Two of these carry a toy's clockwork between them, 14 mm apart. From the floor they stand on, below the crankshaft, (y rearward, height) in mm: spring arbor, journal 3.4, at (−3, 23.75); crankshaft, 3.0, at (0, 8.75); 1.5 mm pivots at (9.46, 25.27), (8.52, 17.27), (15.82, 13.87) and (11.81, 8.75); spacers with 2.0 mm ends at (5.42, 36.47), (−8.5, 4.75) and (17.2, 21.75). A 21.7 mm spring cup, centred on the arbor, is held to one plate by 2.5 mm tabs above and below. The floor is 0.25 mm thick and has slots 3.3 × 1.0 at y −8 and 10; a 0.4 mm strap lies across at height 39.5, with such a slot at y 2. A forced key brings 250 N mm about the arbor and 35 N on the pivots at (9.46, 25.27). Oiled once; 40,000 a year.

Gears this small need their centres to hold, so one die stroke pierces all the bearing holes. Each hole is 0.1 mm over its shaft. The same plate serves both sides, which gives both the same centres; the second plate's cup slots stay empty.

Plain holes in 0.5 mm DC01, zinc plated, are bearing enough. If one plate took the whole 35 N, the pressure would be 35/(1.5 × 0.5) = 47 MPa, and only while the key is forced.

Two 3 mm tabs go through the floor and one through the strap, and are folded behind them. The key's 250 N mm acts on the floor tabs as 250/18 = 14 N, shared by the two plates. Three round windows, 5 to 7 mm across, let oil in after the frame is riveted.

CAD program (OpenSCAD, mm):

```openscad
// Motor plate. Origin on the floor, below the crankshaft; x to the rear (the brief's y), y up, z through the plate.

$fn = 96;
eps = 0.01;

TIN = 0.25;
CORNER = 0.2;  // least inside radius of a tab's fold; thicker sheet takes half its thickness
TAB_W = 2.5;
TAB_L = 2;
SLOT_W = 0.6;
SLOT_PLAY = 0.3;
FOOT_H = 7;
LEG_H = 37;
TORSO_Z = FOOT_H + LEG_H;
BRACE_T = 0.4;
SHOULDER_Y = 2;
MAIN_MODULE = 0.5;
MODULE = 0.4;
MAIN_TEETH = 40;
WHEEL_TEETH = 30;
PINION_TEETH = 10;
MESH_OUT = 0.05;  // the shafts stand this much further apart, so that backlash stays wherever the load pushes them in their holes
FIRST_CENTRES = MAIN_MODULE * (MAIN_TEETH + PINION_TEETH) / 2 + MESH_OUT;
CENTRES = MODULE * (WHEEL_TEETH + PINION_TEETH) / 2 + MESH_OUT;
CRANK_CENTRES = MODULE * (WHEEL_TEETH + WHEEL_TEETH) / 2 + MESH_OUT;
THIRD_WAY = 45;
ESCAPE_WAY = -25;
PALLET_WAY = -128;
PALLET_CENTRES = 6.5;
ARBOR_Y = -3;
ARBOR_Z = 68;
CRANK_Z = 53;
PIVOT_D = 1.5;
BEARING_PLAY = 0.1;
PLATE_T = 0.5;
PLATE_H = 39.5;
PLATE = [[-11.5, 0, 0.5], [12.5, 0, 0.5], [19.5, 13, 4], [20.5, 24, 3], [12.5, 28, 4],
         [8, PLATE_H, 2], [-1.5, PLATE_H, 2], [-7.5, 35.5, 2], [-7.5, 13, 4], [-11.5, 7.5, 3]];
PLATE_WINDOWS = [[7, [2.5, 18]], [5, [5, 4.5]], [6, [3, 29]]];  // diameter and place of the holes for oiling
PLATE_TAB_Y = [-8, 10];
PLATE_TAB_W = 3;
PILLAR_D = 2.8;
PILLAR_END_D = 2;
PILLARS = [[-8.5, 49], [17.2, 66]];
JOURNAL_D = 3.4;
SPRING_T = 0.2;
SPRING_TURNS = 11;
SPRING_PITCH = 0.62;
SPRING_WAY = 17;
COIL_R = 3.25;
LOOP_REACH = 9.5;
LOOP_R = 1.7;
GUARD_D = 21.7;
CRANK_JOURNAL_D = 3;

function polar(r, angle) = r * [cos(angle), sin(angle)];

function bearing(v) = atan2(v.y, v.x);

// The point at these distances from a and b, on the left of the way from a to b.
function apex(a, from_a, b, from_b) =
    let (base = norm(b - a))
    a + polar(from_a, bearing(b - a) + acos((base * base + from_a * from_a - from_b * from_b) / (2 * base * from_a)));

ARBOR = [ARBOR_Y, ARBOR_Z];
CRANK = [0, CRANK_Z];
THIRD = CRANK + polar(CRANK_CENTRES, THIRD_WAY);
SECOND = apex(ARBOR, FIRST_CENTRES, THIRD, CENTRES);
ESCAPE = THIRD + polar(CENTRES, ESCAPE_WAY);
PALLET = ESCAPE + polar(PALLET_CENTRES, PALLET_WAY);
OUTER_COIL_R = COIL_R + SPRING_TURNS * SPRING_PITCH;
ANCHOR = ARBOR + polar(OUTER_COIL_R + LOOP_R, SPRING_WAY)
    + polar(LOOP_REACH + LOOP_R - (SPRING_T + PILLAR_D) / 2, SPRING_WAY + 90);  // the spacer that holds the loop at the mainspring's outer end

function arc(centre, r, start, end, steps = 24) =
    [for (i = [0:steps]) centre + polar(r, start + (end - start) * i / steps)];

function turning(a, b, c) = (bearing(c - b) - bearing(b - a) + 540) % 360 - 180;

// An outline through [x, y, radius] corners, anticlockwise.
module rounded(corners) {
    n = len(corners);
    points = [for (c = corners) [c.x, c.y]];
    polygon([
        for (i = [0:n - 1])
            let (
                a = points[(i + n - 1) % n],
                b = points[i],
                c = points[(i + 1) % n],
                r = corners[i][2],
                way = bearing(b - a),
                turn = turning(a, b, c),
                square = 90 * sign(turn),
                centre = b - polar(r * tan(abs(turn) / 2), way) + polar(r, way + square)
            )
            each arc(centre, r, way - square, way + turn - square)
    ]);
}

// Section of a tab: x out of the edge, y to the side it is folded to.
module tab_section(through, length, t) {
    reach = through + t / 2;
    radius = max(CORNER, t / 2);
    centre = [reach - radius - t / 2, radius + t / 2];
    polygon(concat(
        [[-eps, -t / 2]],
        arc(centre, radius + t, -90, 0),
        [[reach + t / 2, length], [reach - t / 2, length]],
        arc(centre, radius, 0, -90),
        [[-eps, t / 2]]
    ));
}

// A tab that stands out of an edge, passes a sheet, and is folded to the side behind it:
// side 1 is out along -y and folded up, side -1 is out along y and folded down.
module tab(at, side, through, width = TAB_W, length = TAB_L, t = TIN) {
    translate(at)
        rotate([90 * side, 0, -90 * side])
            linear_extrude(width, center = true)
                tab_section(through, length, t);
}

// Curved slots for the tabs under the rim of a round cup of this diameter.
module rim_slots(d, width = TAB_W, angles = [90, 270]) {
    spread = 2 * (width + SLOT_PLAY) / d * 180 / PI;
    r = (d - TIN) / 2;
    for (a = angles)
        polygon(concat(
            arc([0, 0], r + SLOT_W / 2, a - spread / 2, a + spread / 2),
            arc([0, 0], r - SLOT_W / 2, a + spread / 2, a - spread / 2)
        ));
}

module bores(d, places) {
    for (at = places)
        translate(at)
            circle(d = d);
}

floor_at = [0, TORSO_Z + TIN];

linear_extrude(PLATE_T)
    difference() {
        rounded(PLATE);
        translate(-floor_at) {
            bores(JOURNAL_D + BEARING_PLAY, [ARBOR]);
            bores(CRANK_JOURNAL_D + BEARING_PLAY, [CRANK]);
            bores(PIVOT_D + BEARING_PLAY, [SECOND, THIRD, ESCAPE, PALLET]);
            bores(PILLAR_END_D + BEARING_PLAY, concat([ANCHOR], PILLARS));
        }
        for (window = PLATE_WINDOWS)
            bores(window[0], [window[1]]);
        translate(ARBOR - floor_at)
            rim_slots(GUARD_D);
    }
for (y = PLATE_TAB_Y)
    tab([y, 0, PLATE_T / 2], 1, TIN, PLATE_TAB_W, t = PLATE_T);
tab([SHOULDER_Y, PLATE_H, PLATE_T / 2], -1, BRACE_T, PLATE_TAB_W, t = PLATE_T);
```
